- Root of one tube of a robot's swinging arm. The same piece must serve at the driven front end and at the rear end, on left and right arms: 160 a year.
- Datum: the shoulder axis is z, x runs along the arm, and the hub's middle is z = 0.
- Outer neighbour at z = 30: a flange of 80 mm at the front and 78 mm at the rear, with a 40 mm pilot bore and twelve M8 threads on a 63 mm circle.
- Inner neighbour: a torque tube's flange, 78 mm diameter and 8 mm thick. Its 40 mm pilot is 32 mm long and must enter the outer neighbour by 4 mm. The M8 screws clamp it as well.
- Arm tube: carbon, 60 mm outside, 56 mm bore, starting at x = 90.
- Stop buffers: 26 mm discs with M6 x 10 studs, at x = 47, on seats 43 mm above or below the axis: one below at the front end, one below and one above at the rear.
- An 8 mm gauge pin enters the outer face at x = 26, 36 mm above the axis.
- Load: 400 N m peak from the drive, which puts 8.5 kN on one buffer when the arm is driven into its stop; in work, about 100 N m bending where the tube starts.
- Low inertia matters.

The hub joins a flange, a torque tube and an arm tube in one piece. It is milled from 7075 with its spigot turned, then anodised.

The inner flange's pilot fixes the web: 32 - 4 = 28 mm. In a 60 mm wide body that leaves a pocket 32 mm deep and 80 mm across, with a 3 mm rim at the 43 mm outer radius. Twelve screws clamp flange, web and neighbour together. At 15 kN each and friction of 0.15 they hold 12 × 15,000 × 0.15 × 0.0315 = 850 N m.

The arm tube slides over a 55.7 mm spigot, 45 mm long, with a 0.15 mm glue gap. It is bored to 48 mm for lightness; at 100 N m its root sees about 13 MPa. A 30° cone blends the square body down to the tube.

Buffer threads and gauge holes are mirrored above and below the arm, so one piece serves all four places. Two M5 holes break into the bore and vent it during bonding.

CAD program (FreeCAD, mm):

```python
"""Shoulder hub."""

import math
import FreeCAD as App
import Part
from FreeCAD import Vector

PITCH = {5: 0.8, 6: 1, 8: 1.25, 10: 1.5, 12: 1.75, 16: 2}
TAP_DRILL = {5: 4.2, 6: 5, 8: 6.8, 10: 8.5, 12: 10.2, 16: 14}
CLEARANCE = {5: 5.5, 6: 6.6, 8: 9}
REAMER_ROOM = 0.6
LEAD_IN = 0.5
GLUE_LINE = 0.15
DOWEL_DEPTH = 13
ZERO_PIN, ZERO_HOLE = 8, (26, 36)  # a gauge pin through the rear plate into the hub holds an arm level while its encoder is zeroed
FLANGE = 80
FLANGE_PILOT = 40
FLANGE_CIRCLE = 63
FLANGE_SCREWS = 12
HUB_WIDTH, HUB_R, HUB_END, HUB_NOSE, HUB_CONE, HUB_POCKET = 60, 43, 90, 61, 30, 32
HUB_BORE_END, HUB_SPIGOT = 50, 45
HUB_SPARE = [(64, -20), (64, 20)]
BUFFER_X = 47
BUFFER_STUD = 10
ARM_TUBE = (60, 56)
SPIGOT_BORE = 48


def circle_of(count, diameter, first=0):
    turns = [math.radians(first + 360 * k / count) for k in range(count)]
    return [(diameter / 2 * math.cos(a), diameter / 2 * math.sin(a)) for a in turns]


def turned(*profile):
    """A body of revolution about z, from the corners (diameter, z) of its section."""
    corners = [Vector(d / 2, 0, z) for d, z in profile]
    section = Part.Face(Part.makePolygon(corners + corners[:1]))
    return section.revolve(Vector(0, 0, 0), Vector(0, 0, 1), 360)


def drill_point(d):
    return d / 2 / math.tan(math.radians(59))


def plain(d, depth):
    return Part.makeCylinder(d / 2, depth, Vector(0, 0, -depth))


def tapped(d, depth, pilot_depth=None):
    """A blind thread; the tap drill goes three pitches further."""
    core, end = TAP_DRILL[d], pilot_depth or depth + 3 * PITCH[d]
    return turned((0, 0), (d, 0), (d, -depth), (core, -depth), (core, -end), (0, -end - drill_point(core)))


def seat(d, depth):
    """A bore that fits, with its lead-in."""
    return turned((0, 0), (d + 2 * LEAD_IN, 0), (d, -LEAD_IN), (d, -depth), (0, -depth))


def dowelled(d, depth):
    """A blind reamed hole over its pilot."""
    pilot, end = round(d) - 0.2, depth + REAMER_ROOM
    return turned((0, 0), (d + 2 * LEAD_IN, 0), (d, -LEAD_IN), (d, -depth), (pilot, -depth), (pilot, -end), (0, -end - drill_point(pilot)))


def spigot(tube, length):
    """It is bonded into a tube (outside, bore); stands on z = 0."""
    d = tube[1] - 2 * GLUE_LINE
    return turned((0, 0), (d, 0), (d, length - 1), (d - 2, length), (0, length))


def placed(shape, point, way):
    """A copy of the shape at a point, with its z along way."""
    turn = App.Rotation(Vector(0, 0, 1), Vector(*way))
    return shape.transformed(App.Placement(Vector(*point), turn).toMatrix())


def cut(body, hole, points, way=(0, 0, 1)):
    """Sinks a hole at points of a face that looks along way."""
    for point in points:
        body = body.cut(placed(hole, point, way))
    return body


def on(z, points):
    return [(x, y, z) for x, y in points]


HUB_SCREWS = circle_of(FLANGE_SCREWS, FLANGE_CIRCLE)
HUB_ZERO_HOLES = [(ZERO_HOLE[0], s * ZERO_HOLE[1]) for s in (-1, 1)]  # two, as the left hub is the right one turned over


def hub_outline(z):
    sides = Part.makePolygon([
        Vector(0, -HUB_R, z),
        Vector(HUB_END, -HUB_R, z),
        Vector(HUB_END, HUB_R, z),
        Vector(0, HUB_R, z),
    ])
    back = Part.Arc(Vector(0, HUB_R, z), Vector(-HUB_R, 0, z), Vector(0, -HUB_R, z)).toShape()
    return Part.Face(Part.Wire(sides.Edges + [back]))


hub = hub_outline(-HUB_WIDTH / 2).extrude(Vector(0, 0, HUB_WIDTH))

# the cone starts well behind the hub
cone_length = HUB_END + 2 * HUB_R
flare = cone_length * math.tan(math.radians(HUB_CONE))
cone = Part.makeCone(HUB_NOSE / 2 + flare, HUB_NOSE / 2, cone_length, Vector(-2 * HUB_R, 0, 0), Vector(1, 0, 0))
hub = hub.common(cone).removeSplitter()

hub = hub.fuse(placed(spigot(ARM_TUBE, HUB_SPIGOT), (HUB_END, 0, 0), (1, 0, 0))).removeSplitter()
hub = cut(hub, plain(SPIGOT_BORE, HUB_END + HUB_SPIGOT - HUB_BORE_END), [(HUB_END + HUB_SPIGOT, 0, 0)], (1, 0, 0))
hub = cut(hub, seat(FLANGE, HUB_POCKET), [(0, 0, -HUB_WIDTH / 2)], (0, 0, -1))
hub = cut(hub, seat(FLANGE_PILOT, HUB_WIDTH - HUB_POCKET), [(0, 0, HUB_POCKET - HUB_WIDTH / 2)], (0, 0, -1))
hub = cut(hub, plain(CLEARANCE[8], HUB_WIDTH - HUB_POCKET), on(HUB_WIDTH / 2, HUB_SCREWS))
hub = cut(hub, dowelled(ZERO_PIN, DOWEL_DEPTH), on(HUB_WIDTH / 2, HUB_ZERO_HOLES))
hub = cut(hub, tapped(5, 10, 22), on(-HUB_WIDTH / 2, HUB_SPARE), (0, 0, -1))  # they also vent the bonded tube
for s in (-1, 1):
    hub = cut(hub, tapped(6, BUFFER_STUD + 2), [(BUFFER_X, s * HUB_R, 0)], (0, s, 0))

result = hub.removeSplitter()
Part.show(result)
```
